Safety shutters in a tall switchgear panel slide up and down on upright rods. Design the rod.

- It stands on a sheet floor, 2.5 mm thick, whose top is the datum, z 0. It passes a deck at z 748 and ends flush with the roof flange at z 1,868, where a cover lies over it.
- Holes in floor, deck, flange and shutters will be made to suit, up to 16 mm. There is 30 mm of free space under the floor.
- It is put in from above, after everything else, and can't be reached at its foot.
- A shutter's guides push it sideways with up to 10 N at any height; it may bend by 2 mm.
- No grease or paint, since dust would stick or flakes would jam the shutter.
- Two a lineup, 400 a year.

The longest free length is 1,120 mm, between deck and roof. With 10 N in its middle, a 12 mm steel rod bends by 10 × 1,120³ / (48 × 193,000 × 1,018) = 1.5 mm. A 10 mm rod would bend by 3.1 mm, so 12 mm is the smallest stock size that will do.

Stainless 304 bright bar slides and resists rust as it comes, with no coating to wear off. It is sawn to length, and only its foot is turned: a spigot 8 mm across and 8 mm long, with a tapered tip that finds its hole from above. The shoulder left by the spigot stands on the floor and carries the rod's weight. No thread or clip is needed, because the cover over the roof flange keeps the rod down.

The model, in FreeCAD:

```python
"""Long guide rod."""

import FreeCAD as App
import Part
from FreeCAD import Vector

FLOOR_Z = 37
ROOF_Z = 1905
ROD_D = 12
ROD_SPIGOT = (8, 8)


def rod_foot():
    """The spigot that stands in the floor."""
    r, long = ROD_SPIGOT[0] / 2, ROD_SPIGOT[1]
    tip = Part.makeCone(r - 1, r, 2, Vector(0, 0, -long))
    return tip.fuse(Part.makeCylinder(r, long - 2, Vector(0, 0, 2 - long)))


foot = FLOOR_Z

rod = Part.makeCylinder(ROD_D / 2, ROOF_Z - foot)

result = rod.fuse(rod_foot()).removeSplitter()
Part.show(result)
```
